- Large wheel of the first belt stage that turns a robot's tool. It must reduce an 18-tooth pulley by at least 4.4 to 1.
- Belt: HTD 3M, 9 mm wide, 300 mm long. The small pulley has flanges; its axis is 70 mm away and can be shifted for tension.
- Datum: shaft axis, and the shaft's shoulder, 16 across, which faces down. The belt's middle runs 5.8 below it.
- Shaft: 10 mm, with a key 3 wide that stands 1.2 out of it; its rounded end lies 2.5 below the shoulder. A steel pulley is clamped against the wheel from below, its face 11.5 from the shoulder.
- A fixed bearing holder begins 2 mm above the shoulder.
- Peak torque 3.6 N m, about 1,080 rpm, reversing at every pick.
- Dry, inside a closed arm; 400 a year.

18 x 4.4 is 79.2, so the wheel gets 80 teeth, which makes 4.44 to 1 and a diameter of 75.6 over the teeth. The peak belt pull is 3.6 / 0.038 = 95 N.

It starts and stops at every pick, so I want it light: 6061, turned as a plain disc, with eight 8 mm holes on a 48 mm circle. They leave 10 mm between each other and about 8.5 under the tooth grooves. The keyway points between two of them.

The small pulley's flanges keep the belt in place, so this wheel needs none and stays a disc that can be grooved right through. Its 11.5 mm thickness fills the clamped length and gives the 9 mm belt 1.25 mm on each side.

The key carries 3.6 / 0.005 = 720 N on 7.5 x 1.2 mm of straight flank, or 80 MPa, which aluminium stands. The keyway is broached 1.4 deep, leaving 0.2 mm over the key.

CAD program (FreeCAD, mm):

```python
"""Intermediate pulley. The origin lies on the shaft's axis, in the lower face, where the steel pulley bears; the shaft's shoulder is at z = 11.5."""

import math

import FreeCAD as App
import Part
from FreeCAD import Vector


def polar(r, angle, centre=(0, 0)):
    return centre[0] + r * math.cos(math.radians(angle)), centre[1] + r * math.sin(math.radians(angle))


def bolt_circle(pcd, count, start=0, centre=(0, 0)):
    return [polar(pcd / 2, start + 360 * k / count, centre) for k in range(count)]


def bearing_to(a, b):
    return math.degrees(math.atan2(b[1] - a[1], b[0] - a[0]))


LEAD_IN = 0.5                                  # chamfer on the bore and the rim
MOTOR_BELT = dict(pitch=3, teeth=100, width=9, driven=80, driver=18, z=273.2)    # 3M-300
GROOVE = {3: dict(depth=1.28, floor=0.91, tip=0.3), 5: dict(depth=2.16, floor=1.56, tip=0.5)}
FLARE = 7                                      # each flank opens by so many degrees
TOOTH = {3: dict(land=0.38, back=0.8, height=1.22, width=1.78, root=0.27),
         5: dict(land=0.57, back=1.2, height=2.06, width=3.05, root=0.42)}
WHEEL_T = 11.5
WHEEL_HOLES = bolt_circle(48, 8, 22.5)
WHEEL_HOLE_D = 8
IDLER_D = 10
IDLER_KEY = (3, 25, 1.8)
WHEEL_KEYWAY = 1.4


def chamfered(corners):
    """The points (r, z) of a half section; a third number is the chamfer at that corner."""
    points = []
    for before, corner, after in zip(corners[-1:] + corners[:-1], corners, corners[1:] + corners[:1]):
        if len(corner) == 2:
            points.append(corner)
        else:
            for other in (before, after):
                part = corner[2] / math.dist(corner[:2], other[:2])
                points.append(tuple(a + (b - a) * part for a, b in zip(corner[:2], other)))
    return points


def turned(section):
    points = [Vector(r, 0, z) for r, z in chamfered(section)]
    half = Part.Face(Part.makePolygon(points + points[:1]))
    return half.revolve(Vector(0, 0, 0), Vector(0, 0, 1), 360)


def pitch_r(pitch, teeth):
    return teeth * pitch / (2 * math.pi)


def tip_r(pitch, teeth):
    return round(pitch_r(pitch, teeth) - TOOTH[pitch]["land"], 2)


def groove_side(pitch, teeth):
    """One side of the groove that lies along +x: tip's centre, and the ends of floor, flank and tip."""
    form, r = GROOVE[pitch], tip_r(pitch, teeth)
    floor_r, edge_r = form["floor"], form["tip"]
    floor = (r - form["depth"] + floor_r, 0)
    foot = Vector(*polar(floor_r + edge_r, 90 + FLARE, floor), 0)
    along = foot.dot(Vector(*polar(1, FLARE), 0))
    tip = polar(math.sqrt(along ** 2 - foot.Length ** 2 + (r - edge_r) ** 2) - along, FLARE, (foot.x, foot.y))
    return tip, [polar(floor_r, 180, floor), polar(floor_r, 90 + FLARE, floor), polar(edge_r, FLARE - 90, tip),
                 polar(edge_r, bearing_to((0, 0), tip), tip)]


def toothed(pitch, teeth, z0, z1):
    """A disc with HTD grooves: a round floor, flared flanks, rounded tips."""
    tip, ends = groove_side(pitch, teeth)
    middle = polar(GROOVE[pitch]["tip"], (FLARE - 90 + bearing_to((0, 0), tip)) / 2, tip)
    bottom, low, high, land, middle = [Vector(x, y, z0) for x, y in ends + [middle]]

    def twin(p):
        return Vector(p.x, -p.y, p.z)

    r, step = tip_r(pitch, teeth), 360 / teeth
    rim = Vector(*polar(r, step / 2), z0)
    next_land = Vector(*polar(r, step - bearing_to((0, 0), land)), z0)
    groove = [
        Part.Arc(twin(land), twin(middle), twin(high)).toShape(),
        Part.LineSegment(twin(high), twin(low)).toShape(),
        Part.Arc(twin(low), bottom, low).toShape(),
        Part.LineSegment(low, high).toShape(),
        Part.Arc(high, middle, land).toShape(),
        Part.Arc(land, rim, next_land).toShape(),
    ]
    edges = [e.rotated(Vector(0, 0, 0), Vector(0, 0, 1), k * step) for k in range(teeth) for e in groove]
    return Part.Face(Part.Wire(edges)).extrude(Vector(0, 0, z1 - z0))


WHEEL_R = tip_r(MOTOR_BELT["pitch"], MOTOR_BELT["driven"])
# The section stands proud of the rim by LEAD_IN, so its outer chamfers are twice as large and leave LEAD_IN on the teeth
WHEEL_SECTION = [(IDLER_D / 2, 0, LEAD_IN), (WHEEL_R + LEAD_IN, 0, 2 * LEAD_IN),
                 (WHEEL_R + LEAD_IN, WHEEL_T, 2 * LEAD_IN), (IDLER_D / 2, WHEEL_T, LEAD_IN)]

pulley = toothed(MOTOR_BELT["pitch"], MOTOR_BELT["driven"], -1, WHEEL_T + 1).common(turned(WHEEL_SECTION))
holes = [Part.makeCylinder(WHEEL_HOLE_D / 2, WHEEL_T + 2, Vector(x, y, -1)) for x, y in WHEEL_HOLES]
keyway = Part.makeBox(IDLER_D / 2 + WHEEL_KEYWAY, IDLER_KEY[0], WHEEL_T + 2, Vector(0, -IDLER_KEY[0] / 2, -1))
pulley = pulley.cut(holes + [keyway])

result = pulley
Part.show(result)
```
